The controller of a tape library slides into a rear bay and plugs in blind. This part carries its circuit board. Origin: bay's centre line, bay's floor, rear wall's outer face; y runs inward, and x to the left as seen from outside.

- Opening 74.8 wide, 40.4 high; a 4 mm square tooth fills its top corner at +x.
- Snap-in plug, body 8.9 x 18.9 mm, at x 0, z 20, with its mounting face at y 261.
- Board 64 x 150 mm on 5 mm clinched standoffs (4.2 mm holes) at x ±27, y 9 and 145.
- Network jack on the board at x -10, facing out; it needs 17 x 14.5 mm from z 6.6 up.
- M3 thumb screw into the rear wall at x 43, z 20.
- Bow handle, M3 screws at x ±25, z 31.
- Some air must pass.
- Changed without tools in a running library; unplugging takes up to 40 N.
- 2,000 a year, in a dry room.

Plug, board and jack need fixed places relative to each other, and one folded sheet gives them: galvanised steel, 1.21 mm, punched on a turret. Bare zinc also earths the controller through the rear wall.

The tray is 74 mm wide, 0.4 mm clear of the opening on each side. Its side at +x is 36 mm high and passes under the tooth; the other is 39 mm. Turned upside down, the tray's floor would meet the tooth.

At the inner end a tab 34 mm high holds the plug in a 9 x 19 mm window. At the outer end the sheet folds up into a wall 40 mm high. This wall has the jack's window, the handle's holes and six 4.5 mm air holes.

An ear beyond the opening lies on the rear wall, stops the tray at its depth and takes the thumb screw, so one screw undone by hand frees the unit. The handle passes the 40 N pull straight into the wall.

The part in FreeCAD (millimetres):

```python
"""Blade tray. Here y runs outward, and the library's rear wall has its outer face at y = 760."""

import math
import FreeCAD as App
import Part
from FreeCAD import Vector

DEPTH = 760
T = 1.21
BEND_R = 1.6
B = T + BEND_R
CLEAR3 = 3.4
SIDES = (-1, 1)
BAY_W = 74
BAY_H = 40
PLUG_X = 0
EAR_X = 43
BAY_KEY = 4
PLUG_Z = 20
PLUG_Y = 499
HANDLE_L = 50
PCB = 1.6
STANDOFF_D = 4.2
BOARD_LIFT = 5
CONTROL_BOARD_Y = DEPTH - 77
JACK_X = -10
CONTROL_HOLES = [(i * 27, j * 68) for i in SIDES for j in SIDES]


def flange(a, b, height):
    """A square bend and its leg on the edge a to b of a sheet that lies on z = 0, to the left of that edge."""
    start = Vector(*a, 0)
    run = Vector(*b, 0) - start
    out = run.cross(Vector(0, 0, 1)).normalize()
    s = math.sqrt(0.5)

    def point(u, z):
        return start + out * u + Vector(0, 0, z)

    outer = Part.Arc(point(-B, 0), point(-B + B * s, B - B * s), point(0, B)).toShape()
    leg = Part.makePolygon([point(0, B), point(0, height), point(-T, height), point(-T, B)])
    inner = Part.Arc(point(-T, B), point(-B + BEND_R * s, B - BEND_R * s), point(-B, T)).toShape()
    close = Part.makeLine(point(-B, T), point(-B, 0))
    return Part.Face(Part.Wire([outer] + leg.Edges + [inner, close])).extrude(run)


half, end = BAY_W / 2, DEPTH + T

# A tray that slides in the bay: a tab at its inner end for its plug, and an outer wall with an ear for its thumb screw.
base = Part.makeBox(2 * (half - B), end - PLUG_Y - 2 * B, T, Vector(B - half, PLUG_Y + B, 0))
ear = Part.makeBox(EAR_X + 5, T, 20, Vector(0, DEPTH, BAY_H / 2 - 10))
tray = base.multiFuse([
    flange((half, PLUG_Y + 8), (half, DEPTH - 4), BAY_H - BAY_KEY),
    flange((-half, DEPTH - 4), (-half, PLUG_Y + 8), BAY_H - 1),
    flange((half - B, end), (B - half, end), BAY_H),
    flange((PLUG_X - 22, PLUG_Y), (PLUG_X + 9, PLUG_Y), PLUG_Z + 14),
    ear,
]).removeSplitter()

# plug opening in the inner tab
cuts = [Part.makeBox(9, T, 19, Vector(PLUG_X - 9 / 2, PLUG_Y, PLUG_Z - 19 / 2))]

# control board standoffs
cuts += [Part.makeCylinder(STANDOFF_D / 2, T, Vector(x, CONTROL_BOARD_Y + y, 0)) for x, y in CONTROL_HOLES]

# outer wall: jack opening, thumb screw and handle holes, air holes
cuts.append(Part.makeBox(17, T, 14.5, Vector(JACK_X - 17 / 2, DEPTH, BOARD_LIFT + PCB)))
for x, z in [(EAR_X, BAY_H / 2)] + [(s * HANDLE_L / 2, 31) for s in SIDES]:
    cuts.append(Part.makeCylinder(CLEAR3 / 2, T, Vector(x, DEPTH, z), Vector(0, 1, 0)))
for x, z in [(x, z) for x in (8, 15, 22) for z in (12, 19)]:
    cuts.append(Part.makeCylinder(4.5 / 2, T, Vector(x, DEPTH, z), Vector(0, 1, 0)))

result = tray.cut(cuts)
Part.show(result)
```
